Welding guns and grippers of up to 175 kg, centred 300 mm ahead, are screwed to this last part of a robot arm. Its front must follow ISO 9409-1-160-11-M12: 200 mm outside, a 100 mm H7 recess, eleven M12 threads and one 12 mm H7 hole on a 160 mm circle. Its back fits a gearbox output 128 mm across, with twelve M8 threads on a 74 mm circle and, in line with one of them, an 8 mm hole 55 mm from the centre for a pin that is pressed into the flange; that face lies 24 mm behind the tool face. The gearbox's standing case begins 7 mm behind its output face. The drive peaks at 1,020 Nm. Tools are changed often, in a wet and dirty plant. One per robot makes 1,500 a year.

Both faces are round and must run true to each other, so the flange is turned from C45. Steel keeps its threads through many tool changes. It is blackened, since paint would spoil the fits. Blackening keeps rust off only while it is oiled, so in this wet plant the tool face, the recess and the whole rim, with its back and its holes, are wiped with oil at each tool change.

The rim is 20 mm thick, and the M12 threads go right through it. Nothing stops a tool screw that is too long: 31 mm behind the tool face it strikes the gearbox's standing case. The model below therefore limits tool screws to 25 mm in the flange, which keeps them 6 mm clear of the case. The drawing must repeat this limit, and so must the robot's manual, since those who change tools read only that. The recess is 8 mm deep, which leaves a 16 mm web. The twelve M8 screws sit in that web in counterbores 9 mm deep, so their heads lie below the recess and no tool touches them.

At 27 kN each, the screws hold 12 × 27 × 0.12 × 0.037 = 1.44 kNm by friction, against the peak of 1.02. The pin only sets the angle.

A collar at the back reaches 4 mm over the gearbox's output and centres the flange. It stays 3 mm clear of the standing case. A reamed 6 mm hole in the rim takes a gauge, with which fitters find the axis's zero.

The part in OpenSCAD (millimetres):

```openscad
// Tool flange. It is turned about Z: the tool face lies at z = -200 and looks to -Z, and the gearbox's output face lies at z = -176.

$fn = 96;
eps = 0.01;

GAUGE = [6, 8];  // a reamed hole on each side of a joint: they take the two pins of the mastering gauge when the axis is at zero

WRIST = 200;
REDUCER_6_FACE = -176;
BACK = -180;

// Dowel: it stands half on each side of a joint face
DOWEL_D = 8;
DOWEL_LENGTH = 16;
DOWEL_RADIUS = 55;

TOOL_FLANGE = [
    [0, -192], [50, -192], [50, 1 - WRIST], [51, -WRIST],
    [99, -WRIST], [100, 1 - WRIST], [100, BACK - 1], [99, BACK],
    [73, BACK], [70, -172], [64.5, -172], [64, -172.5],
    [64, REDUCER_6_FACE], [0, REDUCER_6_FACE]
];

// The M12 threads are open at the back. Tool screws may reach 25 into the flange at most: at 31 they strike the gearbox's standing case
// The hole on +Y is reamed for a 12 mm pin
TOOL_HOLE_D = 12;
TOOL_HOLE_RADIUS = 80;

// M8 flange screws, with their heads sunk in counterbores
SCREW_RADIUS = 37;
SCREW_CLEARANCE = 9;
SCREW_LEVEL = -183;
SCREW_SUNK = 9;
COUNTERBORE_D = 13 + 2;


module ring(radius, count, first = 0) {
    for (k = [0 : count - 1])
        rotate([0, 0, first + 360 * k / count])
            translate([radius, 0, 0])
                children();
}

// A blind hole along +Z from its mouth at the origin, with a drill point
module drilled(d, depth) {
    rotate_extrude()
        polygon([[0, -0.5], [d / 2, -0.5], [d / 2, depth], [0, depth + 0.3 * d]]);
}

module tool_holes() {
    ring(TOOL_HOLE_RADIUS, 12, 90)
        translate([0, 0, -WRIST - 1])
            cylinder(d = TOOL_HOLE_D, h = BACK + WRIST + 2);
}

module flange_screws() {
    ring(SCREW_RADIUS, 12) {
        translate([0, 0, SCREW_LEVEL - SCREW_SUNK - eps])
            cylinder(d = COUNTERBORE_D, h = SCREW_SUNK + eps);
        translate([0, 0, SCREW_LEVEL - 1])
            cylinder(d = SCREW_CLEARANCE, h = REDUCER_6_FACE - SCREW_LEVEL + 2);
    }
}

module flange_pins() {
    translate([0, DOWEL_RADIUS, REDUCER_6_FACE])
        rotate([180, 0, 0])
            drilled(DOWEL_D, DOWEL_LENGTH / 2 + 1);
    translate([0, 100, -190])
        rotate([90, 0, 0])
            drilled(GAUGE[0], GAUGE[1]);
}

difference() {
    rotate_extrude($fn = 288)
        polygon(TOOL_FLANGE);
    flange_screws();
    tool_holes();
    flange_pins();
}
```
